Beside a roller conveyor, a guided air cylinder pushes cartons square. It has to be carried on the conveyor's side rail, and nothing stands below it.

Measure outward from the rail's inner face, and along the rail from the cylinder's axis.
- Rail: flat top flange 32 wide, with M6 threads at 20 out, ±65 along.
- Cylinder: body 92 wide, from 20 to 375 out, 4 kg. Its axis must lie 27 above the flange and is 21 above its own base.
- Four M5 screws come down through the body at 50 and 345 out, ±18.3 along.
- The push plate rests with its back 8 out, its lower edge level with the cylinder's base and its upper edge 80 higher.
- Push: 290 N.
- 120 a year, for a dusty packing hall.

The heights leave 27 − 21 = 6 mm between flange and cylinder, so a flat 6 mm plate fits without a spacer. S235 is laser cut, drilled and powder coated; no bend is needed.

The plate is a T. Its stem is 92 wide and 365 long, the cylinder's own width. Its head is 154 wide and reaches past the body to the two rail screws. The front edge stops 10 out, 2 mm short of the resting push plate.

Most of the shelf overhangs. The cylinder's weight gives about 40 N × 0.18 m = 7 N m, and a push at the push plate's upper edge adds 290 × 0.086 = 25 N m. Where the stem begins, 32 N m on 92 × 6²/6 = 552 mm³ makes 58 N/mm², so the plate needs no rib.

The cylinder's M5 screws go into threads in the plate, which saves nuts underneath.

The part in CadQuery (millimetres):

```python
"""Pusher shelf. Carries the pusher's cylinder on the left rail.

Drawn where it sits in the cell: the rail's inner face is x = 422 and outward is -x,
the cylinder's axis lies over y = 690, and the flange's top is z = 796.
"""

import cadquery as cq

CLEAR = {3: 3.4, 4: 4.5, 5: 5.5, 6: 6.6, 8: 9, 10: 11, 12: 13.5, 16: 17.5}  # ISO 273 medium
GUIDED = (92, 42, 355)
GUIDED_FACE = 12
RAIL_X = (422, 956)
RAIL_HEIGHT = (696, 796)
PUSHER_Y = 690
PUSHER_T = 6
PUSHER_SCREWS = 130


def slab(spot, width, height, radius, depth):
    """A rectangle with round corners, extruded upwards from its place."""
    return (
        cq.Workplane("XY", origin=spot)
        .rect(width, height)
        .extrude(depth)
        .edges("|Z")
        .fillet(radius)
    )


def guided_spots(x):
    """Four screws through a guided cylinder, between its bores. It pushes along x."""
    return [(x + along, PUSHER_Y + side * 18.3) for side in (-1, 1) for along in (-30, 30 - GUIDED[2])]


def shelf_spots():
    return [(RAIL_X[0] - 20, PUSHER_Y + side * PUSHER_SCREWS / 2) for side in (-1, 1)]


PUSHER_X = RAIL_X[0] - 2 - PUSHER_T - GUIDED_FACE

front, z = PUSHER_X + GUIDED_FACE - 2, RAIL_HEIGHT[1]
shelf = (
    slab((front - GUIDED[2] / 2 - 5, PUSHER_Y, z), GUIDED[2] + 10, GUIDED[0], 5, PUSHER_T)
    .union(slab((front - 25, PUSHER_Y, z), 50, PUSHER_SCREWS + 24, 5, PUSHER_T))
    .faces(">Z")
    .workplane(origin=(0, 0, 0))
    .pushPoints(shelf_spots())
    .hole(CLEAR[6])
    .faces(">Z")
    .workplane(origin=(0, 0, 0))
    .pushPoints(guided_spots(PUSHER_X))
    .hole(5)
)

result = shelf
```
